Main link of a welding robot, between shoulder and elbow reducers. Datum: shoulder axis along y (left), x forward, z up; mm.
- Shoulder reducer, facing right at y = -85: pilot 270, twelve M16 on 200.
- Elbow reducer at z = 1,150, y = -210: pilot 240, ten M16 on 180.
- Balancer pin: 45 diameter, 52 deep, at x = -240, face y = -184, drawn in by M16; 26 kN at y = -152.
- Shoulder stops: faces at 52° and 76° above forward, radius 225, y = -22.
- Elbow stops: M8 pad 50 × 70 at (130, -240, 945); 90 mm buffer on the back, z = 940; 65 kN each.
- Hose clamps facing right, M6 57 apart: z = 340 (y = -335), 600, 850 (y = -350).
- Cable clips M6: (27, -160, 132), (27, -254, 1,032).
- Gauge pins 6: 67.5° at radius 230, y = 4; (0, -170, 974).
- Two M10 threads facing left, 10 deep: (10, -82, 320), (20, -119, 705).
- Peak torque: shoulder 14.6, elbow 13.5 kN m.
- 1,000 a year.

The two reducer faces lie 125 mm apart sideways, so the arm has to bend and twist at once. A closed box suits that, and a cored ductile iron casting gives one without welding 1,000 a year.

The wall is 11 mm. At z = 450 the section is 286 by 203 mm. As a plain box it bears 21 million / 830,000 = 25 MPa when the shoulder's peak and the balancer's moment add up.

Each end has an open cup on the outer side, with a 28 mm floor under the reducer's screws. A straight driver reaches them all, and the cups take out metal that carries little.

The balancer's pin sits in a lug cast on the box. Its bore is two millimetres deeper than the pin, so the screw can draw the pin's collar home.

A thin wall would dent where the elbow's buffer lands, so the back thickens inward to about 22 mm there. The shoulder's stop lug also stands on thick metal. Milling from both sides finishes the reducer faces, pin bore and clamp pads.

The part in FreeCAD (millimetres):

```python
"""Lower arm."""

import math
import FreeCAD as App
import Part
from FreeCAD import Vector

AXES = {"X": (Vector(0, 1, 0), Vector(0, 0, 1), Vector(1, 0, 0)), "Y": (Vector(1, 0, 0), Vector(0, 0, 1), Vector(0, 1, 0))}
PITCH = {6: 1, 8: 1.25, 10: 1.5}
CLEAR = {6: 6.6, 16: 17.5}
STOCK = 4
DRAFT = 2
DRILL_POINT = 118
ZERO_PIN = 6  # with an axis at zero, a gauge pin passes from one of its links into the other, and its encoder is set


def polar(radius, angle, u=0, v=0):
    return u + radius * math.cos(math.radians(angle)), v + radius * math.sin(math.radians(angle))


def spot(way, level, u=0, v=0):
    along, up, out = AXES[way[1]]
    normal = out if way[0] == "+" else out * -1
    return App.Placement(along * u + up * v + out * level, App.Rotation(along, normal.cross(along), normal, "ZXY"))


def spots(way, level, *places):
    return [spot(way, level, *place) for place in places]


def circle(d, count, u=0, v=0):
    return [polar(d / 2, 180 / count + 360 * k / count, u, v) for k in range(count)]


def oblong(u0, u1, v0, v1, radius=0):
    return [(u0, v0, radius), (u1, v0, radius), (u1, v1, radius), (u0, v1, radius)]


def wedge(inner, outer, first, last, corner, u=0, v=0):
    return [(*polar(radius, angle, u, v), corner) for radius, angle in ((inner, first), (outer, first), (outer, last), (inner, last))]


def bored(places, d, depth, pitch=0, pointed=False):
    """What a seat or hole takes away. A blind thread has its tap drill's hole three pitches deeper."""
    profile = [(0, 0), (d / 2, 0), (d / 2, -depth)]
    if pitch:
        profile += [((d - pitch) / 2, -depth - deeper) for deeper in (0, 3 * pitch)]
    tip = d / 2 / math.tan(math.radians(DRILL_POINT / 2)) if pointed else 0
    profile += [(0, profile[-1][1] - tip), (0, 0)]
    face = Part.Face(Part.makePolygon([Vector(r, 0, z) for r, z in profile]))
    shape = face.revolve(Vector(0, 0, 0), Vector(0, 0, 1), 360)
    return [shape.transformed(place.toMatrix()) for place in places]


def flat(places, length, width, depth):
    """An oblong face"""
    box = Part.makeBox(length, width, depth, Vector(-length / 2, -width / 2, -depth))
    return [box.transformed(place.toMatrix()) for place in places]


def tapped(places, m, depth):
    return bored(places, m, depth, PITCH[m])


def clear(places, m, depth):
    return bored(places, CLEAR[m], depth)


def reamed(places, d, depth):
    return bored(places, d, depth, pointed=True)


def tooling(way, level, depth, *places):
    """Holes through which a casting is screwed to its fixture"""
    return clear(spots(way, level, *places), 6, depth)


def sunk(places, depth):
    return [place * App.Placement(Vector(0, 0, -depth), App.Rotation()) for place in places]


LOWER_ARM = 1150
REDUCERS = {  # face, flange, out_bolts
    "L": (270, 95, circle(200, 12)),
    "U": (240, 90, circle(180, 10)),
}
WELD_BUNDLE = 38
CLAMP_EAR = 9.5


def clamp_screws(place, bore):
    return [place * App.Placement(Vector(0, side * (bore / 2 + CLAMP_EAR), 0), App.Rotation()) for side in (-1, 1)]


WEB_RIGHT = 10
L_FACE = WEB_RIGHT - REDUCERS["L"][1]
STOP_THREAD = 15
L_ZERO = (230, 67.5)
BALANCER_Y = -152
CRANK = 240  # the pin's distance behind the shoulder axis
EYE_BUSH = 45
EYE_WIDTH = 50
CRANK_SEAT, CRANK_COLLAR = 52, 6
LUG_FACE = BALANCER_Y - EYE_WIDTH / 2 - 1 - CRANK_COLLAR
ARM_PARTING, ARM_WALL = -255, 11
ARM_ROWS = [(z, back, front, right, left, 5, ARM_PARTING) for z, back, front, right, left in (
    (20, -110, 170, -288, -96), (130, -108, 190, -290, -92), (260, -106, 198, -294, -90), (450, -110, 176, -303, -100), (650, -119, 152, -316, -122),
    (790, -125, 138, -324, -140), (880, -117, 126, -327, -188), (980, -114, 116, -328, -214), (1090, -114, 112, -328, -218))]
U_CASE = -120
U_FACE = U_CASE - REDUCERS["U"][1]
HUB_FLOOR, HUB_MIDDLE = 28, 10  # under the screws, and inside their circle
SHOULDER_HUB = [(0, L_FACE + 5), (358, L_FACE + 5, 14), (368, ARM_PARTING), (358, -302, 12), (0, -302)]
SHOULDER_CUP = [(0, L_FACE - HUB_MIDDLE), (158, L_FACE - HUB_MIDDLE, 6), (166, L_FACE - HUB_FLOOR - 2), (318, L_FACE - HUB_FLOOR - 2, 16), (328, -306), (0, -306)]
ELBOW_HUB = [(0, U_FACE + 5), (342, U_FACE + 5, 10), (346, ARM_PARTING), (336, -338, 12), (0, -338)]
ELBOW_CUP = [(0, U_FACE - HUB_MIDDLE), (138, U_FACE - HUB_MIDDLE, 6), (146, U_FACE - HUB_FLOOR - 2), (300, U_FACE - HUB_FLOOR - 2, 16), (306, -342), (0, -342)]
CRANK_LUG = [(-150, -85), (-CRANK - 49, -38, 42), (-CRANK - 49, 38, 42), (-150, 85)]
LUG_BACK, LUG_FRONT = -265, -223
CRANK_BOSS = [(30, LUG_FRONT), (84, LUG_FRONT), (80, LUG_FACE + STOCK), (35, LUG_FACE + STOCK)]
QUARTER = App.Placement(Vector(0, 0, 0), App.Rotation(Vector(0, 0, 1), 90))
ARM_CLAMPS = [spot("-Y", y, 0, z) * QUARTER for y, z in ((-335, 340), (-350, 600), (-350, 850))]
ARM_CLIPS = [spot("-Y", -160, 27, 132), spot("-Y", -254, 27, LOWER_ARM - 118)]
ARM_BOSSES = [(10, 320, -82, 40), (20, 705, -119, 46)]  # x, z, face, diameter
ARM_GUSSET = [(75, 262, 6), (150, 250, 6), (150, 330, 6)]
ARM_STOP, ARM_STOP_BED, ARM_STOP_ROOT, ARM_STOP_END = wedge(196, 256, 52, 76, 8), wedge(170, 290, 43, 86, 12), -120, 4  # the lug, and the thick wall under it
U_ZERO, U_ZERO_FACE = -176, -170
ELBOW_STOP_FACE, ELBOW_STOP = 130, (-240, 945)
BUFFER_BED = [(-125, 840), (-92, 905, 30), (-92, 1060), (-125, 1060)]  # the back wall thickens inward where the elbow's buffer lands

ARM_CUTS = [
    *bored(spots("+Y", L_FACE + 5, (0, 0)), REDUCERS["L"][0], 5), *bored(spots("+Y", U_FACE + 5, (0, LOWER_ARM)), REDUCERS["U"][0], 5),
    *bored(spots("+Y", LUG_FACE + STOCK, (-CRANK, 0)), 86, STOCK), *bored(spots("+Y", LUG_FACE, (-CRANK, 0)), EYE_BUSH, CRANK_SEAT + 2)]
for axis, face, z in (("L", L_FACE, 0), ("U", U_FACE, LOWER_ARM)):
    heads = spots("-Y", face - HUB_FLOOR, *[(u, v + z) for u, v in REDUCERS[axis][2]])
    ARM_CUTS += bored(sunk(heads, -2), 28, 2) + clear(heads, 16, HUB_FLOOR)
ARM_CUTS += bored(spots("-Y", LUG_BACK, (-CRANK, 0)), 28, 10) + clear(spots("-Y", LUG_BACK + 10, (-CRANK, 0)), 16, 31)
ARM_CUTS += flat([at * QUARTER for at in sunk(ARM_CLAMPS, -STOCK)], 100, 50, STOCK)
ARM_CUTS += tapped([s for c in ARM_CLAMPS for s in clamp_screws(c, WELD_BUNDLE)], 6, 13)
ARM_TOOLING = [hole for face, d, z in ((L_FACE, 286, 0), (U_FACE, 262, LOWER_ARM)) for hole in tooling("+Y", face + 5, HUB_FLOOR + 9, *circle(d, 4, 0, z))]
ARM_JIG = [*tapped(ARM_CLIPS, 6, 11), *tapped(spots("+X", ELBOW_STOP_FACE, ELBOW_STOP), 8, STOP_THREAD), *tapped([spot("+Y", y, x, z) for x, z, y, _ in ARM_BOSSES], 10, 10),
           *reamed([spot("+Y", ARM_STOP_END, *polar(*L_ZERO)), spot("+Y", U_ZERO_FACE, 0, LOWER_ARM + U_ZERO)], ZERO_PIN, 12)]


def edges_of(corners):
    """The outline as arcs and lines."""
    points, arcs = [Vector(c[0], c[1], 0) for c in corners], []
    for k, here in enumerate(points):
        radius = corners[k][2] if len(corners[k]) > 2 else 0
        back, on = (points[k - 1] - here).normalize(), (points[(k + 1) % len(points)] - here).normalize()
        half = back.getAngle(on) / 2
        reach = radius / math.tan(half)
        middle = here + (back + on).normalize() * (radius / math.sin(half) - radius) if radius else None
        arcs.append((here + back * reach, middle, here + on * reach))
    edges = []
    for arc, following in zip(arcs, arcs[1:] + arcs[:1]):
        if arc[1] is not None:
            edges.append(Part.Arc(*arc).toShape())
        if (arc[2] - following[0]).Length > 1e-6:
            edges.append(Part.LineSegment(arc[2], following[0]).toShape())
    return edges


def sketch(corners, plane):
    face = Part.Face(Part.Wire(edges_of(corners)))
    return face.transformed(plane.toMatrix())


def across(level):
    """The plane across Y, with x along X and y along Z."""
    return App.Placement(Vector(0, level, 0), App.Rotation(Vector(1, 0, 0), 90))


def inset(corners, by, least=2):
    """The convex outline moved inward."""
    points = [Vector(c[0], c[1], 0) for c in corners]
    sides = list(zip(points, points[1:] + points[:1]))
    turn = math.copysign(1, sum(a.cross(b).z for a, b in sides))
    normals = [Vector(0, 0, turn).cross(b - a).normalize() for a, b in sides]
    moved = [p + (normals[k - 1] + normals[k]) * (by / (1 + normals[k - 1].dot(normals[k]))) for k, p in enumerate(points)]
    radii = [max(c[2] - by, least) if len(c) > 2 and c[2] else 0 for c in corners]
    return [(p.x, p.y, radius) for p, radius in zip(moved, radii)]


def slab(corners, start, end, draft=0, edge=0):
    """The outline drawn out along Y; it narrows by the draft, and its far edge is rounded."""
    near = sketch(corners, across(start))
    if draft:
        far = sketch(inset(corners, abs(end - start) * math.tan(math.radians(draft)), edge + 2), across(end))
        solid = Part.makeLoft([near.OuterWire, far.OuterWire], True, True)
    else:
        solid = near.extrude(Vector(0, end - start, 0))
    if edge:
        solid = solid.makeFillet(edge, [e for e in solid.Edges if abs(e.CenterOfMass.y - end) < 0.01])
    return solid


def spun(profile, u=0, v=0, turn=0):
    """A profile of (diameter, level) or (diameter, level, radius), revolved about Y; turn says where its seam lies."""
    centre, along = Vector(u, 0, v), Vector(0, 1, 0)
    face = sketch([(c[0] / 2, *c[1:]) for c in profile], App.Placement(centre, App.Rotation(along, turn)))
    return face.revolve(centre, along, 360)


def rod(d, start, end, u=0, v=0):
    return spun(oblong(0, d, start, end), u, v)


def boss(d, root, face):
    """The profile of a cast boss, with its draft."""
    return [(0, root), (d + 2 * abs(face - root) * math.tan(math.radians(DRAFT)), root), (d, face, 2), (0, face)]


def spline(points, first, last):
    """The cubic spline through points at parameters 0, 1, 2..., with the given derivatives at its ends."""
    n = len(points) - 1
    ratios, parts = [0], [first]
    for i in range(1, n):
        pivot = 4 - ratios[-1]
        parts.append(((points[i + 1] - points[i - 1]) * 3 - parts[-1]) * (1 / pivot))
        ratios.append(1 / pivot)
    slopes = [last]
    for i in range(n - 1, -1, -1):
        slopes = [parts[i] - slopes[0] * ratios[i]] + slopes
    inner = [(points[i] + slopes[i] * (1 / 3)) * 2 - (points[i + 1] - slopes[i + 1] * (1 / 3)) for i in range(1, n)]
    poles = [points[0], points[0] + first * (1 / 3), *inner, points[n] - last * (1 / 3), points[n]]
    curve = Part.BSplineCurve()
    curve.buildFromPolesMultsKnots(poles, [4] + [1] * (n - 1) + [4], [float(k) for k in range(n + 1)], False, 3)
    return curve.toShape()


def cross_section(z, x0, x1, y0, y1, power, mid):
    """The outline across Z: x0 to x1 wide at height mid, y0 to y1 high; power says how full it is. Both halves lean in by the draft."""
    x, half, edges = (x0 + x1) / 2, (x1 - x0) / 2, []
    for high in (y1 - mid, y0 - mid):
        lean = math.tan(math.radians(DRAFT)) * abs(high)
        turns = [k * math.pi / 400 for k in range(401)]
        rise = [abs(math.sin(t)) ** (2 / power) if 0 < k < 400 else 0 for k, t in enumerate(turns)]
        fine = [Vector(x + (half - lean * r) * math.copysign(abs(math.cos(t)) ** (2 / power), math.cos(t)), mid + high * r, z) for t, r in zip(turns, rise)]
        run = [0]
        for a, b in zip(fine, fine[1:]):
            run.append(run[-1] + (b - a).Length)
        points = [fine[0]]
        for k in range(1, 12):
            s = run[-1] * k / 12
            i = sum(length <= s for length in run) - 1
            points.append(fine[i] + (fine[i + 1] - fine[i]) * ((s - run[i]) / (run[i + 1] - run[i])))
        points.append(fine[-1])
        ways = [Vector(-lean, way * high, 0).normalize() * (run[-1] / 12) for way in (1, -1)]
        edges.append(spline(points, *ways))
    return Part.Wire(edges)


def even(rows, count):
    """Rows at even steps, on curves that pass through the given ones and never overshoot them."""
    steps = [b[0] - a[0] for a, b in zip(rows, rows[1:])]
    rates = [[(v - u) / h for u, v in zip(a, b)] for a, b, h in zip(rows, rows[1:], steps)]
    slopes = [rates[0], *([2 * p * q / (p + q) if p * q > 0 else 0 for p, q in zip(a, b)] for a, b in zip(rates, rates[1:])), rates[-1]]
    out = []
    for i in range(count):
        s, k = i * sum(steps) / (count - 1), 0
        while k < len(steps) - 1 and s > steps[k]:
            s, k = s - steps[k], k + 1
        t, h = s / steps[k], steps[k]
        out.append([(1 + 2 * t) * (1 - t) ** 2 * a + t * (1 - t) ** 2 * h * p + t * t * (3 - 2 * t) * b + t * t * (t - 1) * h * q
                    for a, b, p, q in zip(rows[k], rows[k + 1], slopes[k], slopes[k + 1])])
    return out


def flowing(rows, count, wall=0):
    """A smooth solid along Z through rows (z, x0, x1, y0, y1, power, mid); with wall, the room inside it."""
    rows = [(r[0], r[1] + wall, r[2] - wall, r[3] + wall, r[4] - wall, *r[5:]) for r in rows]
    return Part.makeLoft([cross_section(*row) for row in even(rows, count)], True, False, False, 8)


def arm_room():
    room = flowing(ARM_ROWS, 24, ARM_WALL)
    for solid in (
        rod(352, 0, L_FACE - HUB_FLOOR - 22),
        rod(330, 0, U_FACE - HUB_FLOOR - 10, 0, LOWER_ARM),
        slab(ARM_STOP_BED, 0, ARM_STOP_ROOT - 2),
        slab(BUFFER_BED, 0, ELBOW_HUB[-1][1]),
    ):
        room = room.cut(solid)
    room = room.fuse(spun(SHOULDER_CUP, turn=-90))
    room = room.fuse(spun(ELBOW_CUP, 0, LOWER_ARM, 90)).removeSplitter()
    for clip, face in zip(ARM_CLIPS, (L_FACE, U_FACE)):
        room = room.cut(spun(boss(22, face - HUB_FLOOR, clip.Base.y), clip.Base.x, clip.Base.z))
    return room


def arm_body():
    solids = [
        spun(SHOULDER_HUB, turn=-90),
        spun(ELBOW_HUB, 0, LOWER_ARM, 90),
        slab(CRANK_LUG, ARM_PARTING, LUG_FRONT, DRAFT, 5),
        slab(CRANK_LUG, ARM_PARTING, LUG_BACK, DRAFT, 5),
        spun(CRANK_BOSS, -CRANK, 0),
    ]
    for clamp in ARM_CLAMPS:
        solids.append(slab(oblong(-46, 46, clamp.Base.z - 22, clamp.Base.z + 22, 10), ARM_PARTING - 10, clamp.Base.y - STOCK, DRAFT))
    for x, z, face, d in ARM_BOSSES:
        solids.append(spun(boss(d, face - 30, face), x, z))
    solids += [
        slab(ARM_GUSSET, -130, -62, 2 * DRAFT, 4),
        slab(ARM_STOP, ARM_STOP_ROOT, ARM_STOP_END, DRAFT, 3),
        spun(boss(18, U_FACE - 10, U_ZERO_FACE), 0, LOWER_ARM + U_ZERO),
        slab(oblong(100, ELBOW_STOP_FACE, ELBOW_STOP[1] - 38, ELBOW_STOP[1] + 38, 4), ELBOW_STOP[0] - 27, ELBOW_STOP[0] + 27),
    ]
    body = flowing(ARM_ROWS, 24)
    for solid in solids:
        body = body.fuse(solid)
    return body.removeSplitter()


body = arm_body()
room = arm_room()
cuts = ARM_TOOLING + ARM_CUTS + ARM_JIG

result = body.cut(room).cut(cuts).removeSplitter()
Part.show(result)
```
